A welding hose runs along a robot's arm and is held off each tube by an eye. This part stands between the tube and the eye.

Measured outward from the tube's skin:
- The ears of a pipe clip, 22 mm wide along the tube, leave a gap of 12 mm. One M5 screw crosses both ears at 15 mm.
- The eye's foot stands at 38 mm on a central M6 stud. It is backed off by less than a turn to set its angle, and held by threadlocker. The hose's centre is at 76 mm.
- The hose pulls with up to 50 N along the tube.
- The same part must suit tubes of 85 and 108 mm diameter.

Two go on each arm, 600 a year. Spatter and workshop dust.

Pulling the hose tries to tip the post about its single screw: 50 N x 61 mm = 3 Nm. Friction between the ears resists first. I also bring the post's flat foot to within 0.1 mm of the tube. Over half of its 22 mm width that allows a tilt of about half a degree before the edge touches. If friction has let go, the edge can then still push the post outward by the M5 screw's play in the 5.5 mm holes of post and ears, up to 0.5 mm. So the firm stop comes at 0.6 mm over 11 mm, about 3 degrees. A flat foot suits both tube diameters, because a tube is straight in that direction.

The rest is a plain block of 6061, 12 mm thick to fill the gap and as wide as the clip. At the 5.5 mm screw hole it bends at about 3 MPa. The outer end has an M6 thread 10 mm deep for the stud, and its flat face lets the eye turn to any angle, where threadlocker holds it. It is milled and tumbled, with no other features.

The part in OpenSCAD (millimetres):

```openscad
// Hose post. Clamped between the clip's ears, its foot on the tube; x from the tube's skin outward.

$fn = 96;
eps = 0.01;

PITCH = 1.0;  // M6
CLEAR = 5.5;  // M5
STRAP_WIDTH = 22;
STRAP_GAP = 12;
EAR_HOLE = 15;
POST_START = 0.1;
POST_END = 38;
POST_THICK = STRAP_GAP;

// A blind thread from z = 0 downward, with the tapping hole below it.
module tapped(m, depth, pitch) {
    core = (m - pitch) / 2;
    below = depth + 1.6 * pitch;
    rotate_extrude()
        polygon([
            [0, eps], [m / 2, eps], [m / 2, -depth], [core, -depth],
            [core, -below], [0, -below - core * tan(20)]
        ]);
}

difference() {
    translate([POST_START, -POST_THICK / 2, -STRAP_WIDTH / 2])
        cube([POST_END - POST_START, POST_THICK, STRAP_WIDTH]);

    translate([EAR_HOLE, 0, 0])
        rotate([90, 0, 0])
            cylinder(d = CLEAR, h = POST_THICK + 2 * eps, center = true);

    translate([POST_END, 0, 0])
        rotate([90, 0, 90])
            tapped(6, 10, PITCH);
}
```
